- Joins an artificial hand's resin wrist to the metal coupling it turns on.
- Datum: the wrist's flat rear face; z away from the hand.
- Five M3 nuts in the wrist at 12 mm radius: 0, 45, 135, 180 and 225 degrees. The screws go in from behind, and their heads must not stand out.
- A steel pawl, 3.6 mm thick, slides radially at -42 degrees. It reaches to z 2.1 and inward to 10 mm radius. It must hand its torque to this part.
- The coupling turns round it: a recess 35 mm across down to z 3.05, then a bronze bush, bore 14 mm, from z 4.2 to 17. An M6 screw and washer at the far end keep it on; its seat for the washer is at z 17.
- Loads: 11.6 N m bending, 7.2 N m twist, 250 N pull.
- 200 a year, outdoors.

Flange and journal are turned from one bar of 7075-T6, strong for its weight. Left bare, it would corrode outdoors against the bronze bush and the steel screws. So it is anodised all over, 15 µm thick. About a third of that grows outward, which adds 0.01 mm to the journal's diameter: it is turned to 13.93 mm, and measures 13.94 mm over the coating. The spindle goes in with waterproof grease on the journal, in the pawl's groove and under the screw heads.

The journal is 13.94 mm, a running fit in the bush. With its M6 bore, bending gives 11,600 N mm / 257 mm³ = 45 MPa. A 1 mm fillet eases its root and ends just before the bush. The length of 17.1 mm lets the washer clamp on the spindle, which leaves the coupling 0.15 mm of end play in all.

The flange is 33 mm across and 3 mm thick, all that the recess's depth allows. The pawl's groove is milled into its front: 3.8 mm wide, 2.2 mm deep, from 8 mm radius out through the rim. The pawl bears on its sides, so the twist reaches the five screws through metal: 7.2 N m / 12 mm / 5 = 120 N each, if they stood evenly. Their centroid lies 2.4 mm off the axis, so the one at 0 degrees, 13.8 mm from it, takes the most: 7,200 N mm x 13.8 mm / 691 mm² = 144 N, still little for an M3 screw. Only 0.8 mm stays behind the groove, the flange's weakest place.

Countersinks bring the screw heads below the flange's face.

CAD program (build123d, mm):

```python
"""Wrist spindle."""

import math
from build123d import *

CUT = Mode.SUBTRACT
LEAD_IN = 0.3
PAWL_ANGLE = 42
PAWL_GROOVE_W = 3.8
PAWL_GROOVE_DEEP = 2.2
PAWL_GROOVE_END = 8
PAWL_GROOVE_R = 1.6
SPINDLE_D, SPINDLE_T, SPINDLE_JOURNAL, SPINDLE_FILLET, SPINDLE_L, SPINDLE_TAP = 33, 3, 13.94, 1, 17.1, 6  # the journal is measured over its anodising
SPINDLE_HOLES_R = 12
SPINDLE_ANGLES = (0, 45, 135, 180, 225)
SPINDLE_SINK = 7.12


def polar(radius, angle):
    return radius * math.cos(math.radians(angle)), radius * math.sin(math.radians(angle))


def outline(points, radii=0):
    """A flat face through points, its corners rounded by one radius or by one each."""
    points = [Vector(p) for p in points]
    radii = radii if isinstance(radii, (tuple, list)) else [radii] * len(points)
    corners = []
    for before, p, after, r in zip(points[-1:] + points, points, points[1:] + points, radii):
        u, v = (before - p).normalized(), (after - p).normalized()
        half = math.radians(u.get_angle(v)) / 2
        corners.append((p + u * (r / math.tan(half)), p + (u + v).normalized() * (r / math.sin(half) - r), p + v * (r / math.tan(half))) if r else (p,))
    edges = []
    for corner, following in zip(corners, corners[1:] + corners):
        edges += [Edge.make_three_point_arc(*corner)] if len(corner) > 1 else []
        edges.append(Edge.make_line(corner[-1], following[0]))
    face = Face(Wire(edges))
    return face if face.normal_at().Z >= 0 else -face


def upright(shape, zs, mode=Mode.ADD):
    """Extrudes a plan (x, y) between two heights."""
    extrude(Plane.XY.offset(zs[0]) * shape, amount=zs[1] - zs[0], dir=(0, 0, 1), mode=mode)


def turned(points, mode=Mode.ADD):
    """Revolves a half section (radius, z) about Z."""
    revolve(Plane.XZ * outline(points), Axis.Z, mode=mode)


def oblong(length, width, radius=None, at=(0, 0)):
    """A rectangle with round corners; without a radius its ends are round."""
    corners = [(at[0] + u * length / 2, at[1] + v * width / 2) for u, v in ((-1, -1), (1, -1), (1, 1), (-1, 1))]
    return outline(corners, min(length, width) / 2 - 0.1 if radius is None else radius)


SPINDLE_HOLES = [polar(SPINDLE_HOLES_R, angle) for angle in SPINDLE_ANGLES]


def pawl_groove():
    """Runs out along X through the flange's rim."""
    return oblong(SPINDLE_D / 2, PAWL_GROOVE_W, PAWL_GROOVE_R, (PAWL_GROOVE_END + SPINDLE_D / 4, 0))


journal = SPINDLE_JOURNAL / 2
with BuildPart() as spindle:
    turned([(0, 0), (SPINDLE_D / 2, 0), (SPINDLE_D / 2, SPINDLE_T), (journal, SPINDLE_T), (journal, SPINDLE_L - LEAD_IN), (journal - LEAD_IN, SPINDLE_L), (0, SPINDLE_L)])
    fillet(spindle.edges().filter_by(GeomType.CIRCLE).group_by(Axis.Z)[1].sort_by(SortBy.RADIUS)[0], SPINDLE_FILLET)
    upright(Rot(0, 0, -PAWL_ANGLE) * pawl_groove(), (0, PAWL_GROOVE_DEEP), CUT)
    Hole(SPINDLE_TAP / 2)
    with Locations([(*hole, SPINDLE_T) for hole in SPINDLE_HOLES]):
        CounterSinkHole(1.7, SPINDLE_SINK / 2, counter_sink_angle=90)

result = spindle.part
```
